- Spreads a drone battery's load over the top of a plastic tank and anchors its straps.
- Datum: the middle of the tank's level top, z = 0; x forward.
- The tank has M4 threads at (±126, ±55) mm. Two grooves 3 mm deep and at least 20 wide cross it at x = ±43 mm.
- The tank is rotationally moulded HDPE: its threads may be 1 % out of place, and they move with heat.
- Packs measure up to 237 x 173 mm and 6 kg. They stand on three foam pads of 56 x 140 mm, centred at x = -86, 0 and 86.
- Two hook-and-loop straps, 20 mm wide, hold the pack at 2 g. No edge may chafe them.
- Every gram counts. Pesticide and rain.
- 2,000 a year.

The tank carries the plate over nearly its whole area, so 1 mm of 6061-T6 is enough: the plate only spreads the load and holds the straps. It is laser cut flat, brushed to dull the edges and anodised against the spray.

The screws are 137 mm from the middle, so 1 % of scatter moves them 1.4 mm. Their slots are 9 x 4.5 mm and point to the middle, which allows 2.5 mm each way. They sit in ears beyond the ends of the longest pack, whose underside therefore clears the heads.

Four slots of 24 x 4 mm at y = ±80 mm take the straps, which run under the plate in the tank's grooves. The outline is widest there, to leave metal outside the slots. Sixteen windows of 44 x 14 mm save mass under the pads, where foam covers their edges.

The model, in build123d:

```python
"""Battery plate."""

import math
from build123d import *

CLEAR = {3: 3.4, 4: 4.5, 5: 5.1}  # holes for screws, by thread; the plate uses only M4
PLATE_QUARTER, PLATE_T, PLATE_CORNER, PLATE_EAR = [(118, 71), (58, 88)], 1, 6, 16  # widest at the straps
PLATE_SCREW, PLATE_SLOT = (126, 55), 9  # beyond the ends of the pack; the slots point to the middle, as the tank shrinks and swells
PAD_PITCH = 86
PAD_COUNT = 3
PLATE_WINDOW, WINDOW_SPREAD, WINDOW_COUNTS = (44, 14), 132, (6, 4, 6)  # under the pads, to save weight
STRAP_XS = (-PAD_PITCH / 2, PAD_PITCH / 2)
STRAP_Y = 80
STRAP_W = 20
STRAP_SLOT = 4


def both_sides(half):
    """An outline from its +Y half."""
    return [*half, *((x, -y) for x, y in reversed(half) if y)]


PLATE_SCREWS = [(sx * PLATE_SCREW[0], sy * PLATE_SCREW[1]) for sx in (-1, 1) for sy in (-1, 1)]
PADS = [((k - (PAD_COUNT - 1) / 2) * PAD_PITCH, 0) for k in range(PAD_COUNT)]

x, y = PLATE_SCREW
with BuildPart() as plate:
    with BuildSketch() as sheet:
        Polygon(*both_sides(PLATE_QUARTER + [(-a, b) for a, b in reversed(PLATE_QUARTER)]), align=None)
        fillet(sheet.vertices(), PLATE_CORNER)
        with Locations((0, y), (0, -y)):
            SlotCenterToCenter(2 * x, PLATE_EAR)
        for at in PLATE_SCREWS:
            with Locations(at):
                SlotOverall(PLATE_SLOT, CLEAR[4], rotation=math.degrees(math.atan2(at[1], at[0])), mode=Mode.SUBTRACT)
        with Locations(*((x, side * STRAP_Y) for x in STRAP_XS for side in (1, -1))):
            SlotOverall(STRAP_W + 4, STRAP_SLOT, mode=Mode.SUBTRACT)
        for at, count in zip(PADS, WINDOW_COUNTS):
            with Locations(at), GridLocations(0, WINDOW_SPREAD / count, 1, count):
                SlotOverall(*PLATE_WINDOW, mode=Mode.SUBTRACT)
    extrude(amount=PLATE_T)

result = plate.part
```
